The carriage of a stacker crane climbs its mast on two vertical tracks, one on each side wall. Design the track's repeating length.

- The tracked height is 10,980 mm; bar stock is 6 m long.
- Rollers of 90 mm run on the track's front and rear edges, which must be 60 mm apart, with up to 5.5 kN each. They cover the zone from 3 to 38 mm off the wall.
- Rollers 29 mm wide run on the outer face, 30 mm off the wall, with up to 11.5 kN. They cover the zone from 5 mm behind the track's centreline to 24 mm ahead of it.
- A safety gear made for dry, drawn 60 mm rail grips the edges. A catch drags each track down with about 16 kN.
- The mast's wall is 16 mm thick in a 30 mm band, centred 15 mm behind the track's centreline. It can be reached only from outside.
- No step at joints. Indoors.
- 160 a year.

Neighbours settle the 60 × 30 mm section, so the work lies in getting smooth running faces over 11 m cheaply. Bright-drawn C45 flat comes with them: nothing needs milling, and the running faces are masked when the rest is painted, so they stay bare for the safety gear.

Two equal lengths of 5,490 mm make up the height and fit 6 m stock. Each end has two 10 mm dowel holes, 20.5 mm deep and 17 mm either side of centre, so that the next length lines up. Drawn to h11, two bars can still differ by 0.19 mm in width and 0.13 mm in thickness, so any step left at the joint is filed to a slope over 100 mm once both lengths are screwed on. With both ends alike, a length fits either side of the mast.

Eighteen countersunk M10 holes, 300 mm apart, hold it from outside. They sit 15 mm off the centreline, over the thick band of the wall. That also keeps the flush heads almost wholly out of the side rollers' path. In a catch, 16 kN over 18 screws is 0.9 kN each.

The part in CadQuery (millimetres):

```python
"""Lift rail. X points forward from the track's centreline and Z runs along the track; the mast's wall lies at Y = -15."""

import cadquery as cq

CLEAR = {6: 6.6, 8: 9, 10: 11, 12: 13.5, 14: 15.5, 16: 17.5, 20: 22, 24: 25}  # ISO 273 clearance holes
SINK = 2.24  # ISO 10642 head over thread diameter
MAST_X = 600
TRACK_W, TRACK_T, TRACK_L = 60, 30, 5490  # lift rails of bright-drawn flat, EN 10278 h11, with bare tracks, flush with the mast's front
TRACK_DOWELS, TRACK_DOWEL_DEPTH = (-17, 17), 20.5  # in line across their butt joint
TRACK_X = (MAST_X - TRACK_W) / 2
TRACK_SCREW_X, TRACK_HOLES = 255, [TRACK_L / 2 + 300 * (k - 8.5) for k in range(18)]  # M10


def countersink(body, size, plane, mouths):
    """Clearance holes with seats for ISO 10642 screws."""
    return body.copyWorkplane(plane).pushPoints(mouths).cskHole(CLEAR[size], SINK * size, 90)


def make_lift_rail():
    rail = cq.Workplane("XY").box(TRACK_W, TRACK_T, TRACK_L, centered=(True, True, False))
    front = cq.Workplane("ZX", origin=(0, TRACK_T / 2, 0))
    rail = countersink(rail, 10, front, [(z, TRACK_SCREW_X - TRACK_X) for z in TRACK_HOLES])
    for end in ("<Z", ">Z"):
        rail = (
            rail.faces(end)
            .workplane(origin=(0, 0, 0))
            .pushPoints([(x, 0) for x in TRACK_DOWELS])
            .hole(10, TRACK_DOWEL_DEPTH)
        )
    return rail


result = make_lift_rail()
```
